Design the gantry beam on which a 6 kg torch carriage travels 1,250 mm. The torch must return within 0.25 mm. Two side tracks, 1,400 mm long, are to use the same section.

Origin at the beam's middle; x along it, y rearward, z up.

- Uprights against the front face, y = -20: M6 from the rear at x = ±731 and ±801, z = 0 and -23.
- Guide rods, 8 mm, hardened: y = -11, z = ±39.
- Rack, 15 mm square, teeth rearward to y = 20, underside at z = 25, set to its pinion at assembly: M4 at y = 11, every 220 mm from x = 0 to ±660.
- End covers: M6 at z = ±12.
- Carriage stops, front: M5 at x = -691 and 615, z = -21. A third hole in line with them, M5 at x = 150, is closed by a screw.
- Chain tray, rear: M5 at x = ±210 and ±630, z = -23.
- Cable clips, rear: M5 at x = 766, z = 4 and -23.
- Home target, top: M4 at x = -639, y = -1.

500 beams yearly, at a workshop price.

One section for beam and tracks, with rods and rack in it, calls for an extrusion: 6063-T6, 40 x 80 mm, sawn, drilled and tapped in a jig, and anodised. No guide seat has to be machined.

- **Stiffness:** the section stands upright. The 6 kg carriage at midspan bends it 60 × 1,532³ / (48 × 69,000 × 0.95 × 10⁶) = 0.07 mm.
- **Rod seats:** these are round grooves that reach 1 mm past the rod's centre. Their lips are rolled onto the rods, which need no screws. The model shows the seats as rolled, with a mouth of 7.7 mm that no rod passes. The die must leave them open: 8.3 mm in diameter, about z = ±39.15.
- **Rack:** it lies in a rebate 15.3 mm wide. The 0.3 mm behind it lets it be set to the pinion.
- **Walls:** three voids save metal, but leave 6 to 6.5 mm of wall for the M5 threads. Two round ports take the covers' M6 threads.
- **Front face:** a recess 1.5 mm deep and 56 mm high makes the beam bear on the uprights by its upper and lower edges, so it can't rock.
- **Length:** 1,636 mm leaves 17 mm beyond the outer screws.

The model, in FreeCAD:

```python
"""Beam."""

import FreeCAD as App
import Part
from FreeCAD import Vector

UP = Vector(0, 0, 1)
RIGHT = Vector(1, 0, 0)
REAR = Vector(0, 1, 0)
FRONT = Vector(0, -1, 0)
BOTH = (-1, 1)
CLEAR = {2: 2.4, 3: 3.4, 4: 4.5, 5: 5.5, 6: 6.6, 8: 9, 12: 13}  # clearance holes
PITCH = {2: 0.4, 3: 0.5, 4: 0.7, 5: 0.8, 6: 1}
BAR_W, BAR_H, BAR_RECESS = 40, 80, 1.5
BAR_PORT_Z = 12
ROD_D = 8
ROD_Y = -11
ROD_Z = 39
BUFFER_D, BUFFER_Z = 12, 21
PLATE_GAP = 16
MODULE = 1
RACK = 15
RACK_HOLE_Y = -8
RACK_PLAY = 0.3  # behind a rack, which is set to its pinion in the play of its screws
RACK_SCREWS = [220 * k for k in range(-3, 4)]
PITCH_Y, RACK_Z = BAR_W / 2 - MODULE, BAR_H / 2 - RACK
X_TRAVEL = 1250
GANTRY_Y = -190
TARGET_Y = -1
POST_X = 766
POST_T = 20
POST_Y = GANTRY_Y + 35
BEAM_Y, BEAM_Z, BEAM_L = POST_Y + (POST_T + BAR_W) / 2, 1130, 1636
BEAM_BOLTS = [(x, z) for x in (-35, 35) for z in (-23, 0)]  # about the upright's middle
BEAM_CLIPS = ((POST_X, 4), (POST_X, -23))
CHAIN_Z = 1125
GUTTER_SCREW_Z = -18
GUTTER_SCREWS = (-630, -210, 210, 630)
CARRIAGE_T = 15
CARRIAGE_Y = BEAM_Y - BAR_W / 2 - PLATE_GAP - CARRIAGE_T
X_SENSOR_AT = (-14, BEAM_Y + TARGET_Y - CARRIAGE_Y)
DOG_X0 = -60
DOG_X1 = -16
X_BUFFERS = (-X_TRAVEL / 2 + DOG_X0 - BUFFER_D / 2, X_TRAVEL / 2 + DOG_X1 + BUFFER_D / 2)
FACE_SCREW_X = 150  # closes a third hole in line with the buffers


def holes(d, depth, places, way=UP):
    """Cutters for holes that go in against way."""
    return [Part.makeCylinder(d / 2, depth, Vector(*place), way * -1) for place in places]


def core_hole(d, pitch=None):
    return round(d - (pitch or PITCH[d]), 2)


def disc(d, x, y):
    return Part.Face(Part.Wire(Part.makeCircle(d / 2, Vector(x, y, 0))))


def outline(points, r):
    """A face with square corners, each rounded to r."""
    points = [Vector(x, y, 0) for x, y in points]
    arcs = []
    for i, corner in enumerate(points):
        u = (points[i - 1] - corner).normalize() * r
        v = (points[(i + 1) % len(points)] - corner).normalize() * r
        middle = corner + (u + v) * (1 - 0.5 ** 0.5)
        arcs.append(Part.Arc(corner + u, middle, corner + v).toShape())
    edges = []
    for i, arc in enumerate(arcs):
        start = arcs[i - 1].Vertexes[-1].Point
        edges += [Part.LineSegment(start, arc.Vertexes[0].Point).toShape(), arc]
    return Part.Face(Part.Wire(edges))


def guide_section(play=0):
    """Three voids, two screw ports, the rack's rebate and a seat for a rod above and below; with play, the seats are still open."""
    voids = [[(-12, -31), (14, -31), (14, -14.5), (-12, -14.5)], [(-12, 14.5), (1.5, 14.5), (1.5, 31), (-12, 31)],
             [(-12, -9.5), (14, -9.5), (14, 19), (7.5, 19), (7.5, 9.5), (-12, 9.5)]]
    ports = [disc(11, 0, s * BAR_PORT_Z) for s in BOTH]
    cuts = []
    for void in voids:
        cuts += outline(void, 1).cut(ports).Faces
    cuts.append(Part.makePlane(2 * BAR_RECESS, 56, Vector(-BAR_W / 2 - BAR_RECESS, -28, 0)))
    cuts.append(Part.makePlane(2 * (RACK + RACK_PLAY), 2 * RACK,
                               Vector(BAR_W / 2 - RACK - RACK_PLAY, BAR_H / 2 - RACK, 0)))
    cuts += [disc(core_hole(6), 0, s * BAR_PORT_Z) for s in BOTH]
    cuts += [disc(ROD_D + play, ROD_Y, s * (ROD_Z + play / 2)) for s in BOTH]
    w, h = BAR_W / 2, BAR_H / 2
    return outline([(-w, -h), (w, -h), (w, h), (-w, h)], 1).cut(cuts).Faces[0]


def guide_bar(length, play):
    """The extrusion along x, tapped in its ports and for the rack."""
    bar = guide_section(play).extrude(Vector(0, 0, length))
    # the section's x and y become y and z
    place = App.Placement(Vector(-length / 2, 0, 0), App.Rotation(Vector(1, 1, 1), 120))
    bar = bar.transformed(place.toMatrix())
    cutters = holes(4, 10, [(x, PITCH_Y + RACK_HOLE_Y, RACK_Z) for x in RACK_SCREWS])
    for s in BOTH:
        cutters += holes(6, 18, [(s * length / 2, 0, z) for z in (-BAR_PORT_Z, BAR_PORT_Z)], RIGHT * s)
    return bar.cut(cutters)


play = 0  # the seats as rolled onto the rods; 0.3 gives the open seats of the die

beam = guide_bar(BEAM_L, play)
cutters = holes(CLEAR[6], BAR_W, [(s * POST_X + x, BAR_W / 2, z) for s in BOTH for x, z in BEAM_BOLTS], REAR)
cutters += holes(5, 7, [(x, BAR_RECESS - BAR_W / 2, -BUFFER_Z) for x in (*X_BUFFERS, FACE_SCREW_X)], FRONT)
cutters += holes(5, 8, [(x, BAR_W / 2, CHAIN_Z + GUTTER_SCREW_Z - BEAM_Z) for x in GUTTER_SCREWS]
                 + [(x, BAR_W / 2, z) for x, z in BEAM_CLIPS], REAR)
cutters += holes(4, 10, [(X_SENSOR_AT[0] - X_TRAVEL / 2, TARGET_Y, BAR_H / 2)])
beam = beam.cut(cutters)

result = beam
Part.show(result)
```
